Keep a keyed hub from sliding off the end of its shaft. The hub carries the sprocket of a rubber track, and the track pushes sideways when the vehicle turns.

Requirements, from the shaft's axis:
- One M8 cap screw in the shaft's end, head 13 mm across.
- Hub bore 25 mm; its keyway reaches out to 16.3 mm radius at the corners.
- The hub's face stands 0.5 mm proud of the shaft's end.
- Heads of six other screws begin at 25 mm radius and must stay free.
- Side thrust: 1,000 N.
- Exposed to mud, water and stones.
- 200 a year.

A plain disc does this job, so I cut it by laser from 4 mm mild steel S235 and coat it against the mud.

Its diameter is 36 mm. That covers the keyway's corners by 1.7 mm and bears on the hub all round, yet stays 7 mm clear of the neighbouring screw heads. The hole is 9 mm, for the M8 screw.

The thrust bends the disc between the screw's head and the edge of the bore, a lever of 6 mm: 1,000 × 6 / (π × 13 × 4² / 6) = 55 MPa. The screw's own tightening comes on top, and it can be far the larger load. The usual 25 N m for an M8 screw of class 8.8 pulls about 25 / (0.2 × 0.008) = 15,600 N. That would mean 860 MPa, where S235 yields at 235: the disc would dish into the 0.5 mm gap for good. So tighten the screw to 4 N m only, and secure it with medium threadlocker. It then pulls 2,500 N, which is 2.5 times the thrust, and bends the disc with 138 MPa; with the thrust's 55 that makes 193 MPa at most.

The model, in CadQuery:

```python
"""Hub washer."""

import cadquery as cq

CLEAR = {3: 3.4, 4: 4.5, 5: 5.5, 6: 6.6, 8: 9, 10: 11}  # clearance holes

result = cq.Workplane("XY").circle(36 / 2).circle(CLEAR[8] / 2).extrude(4)
```
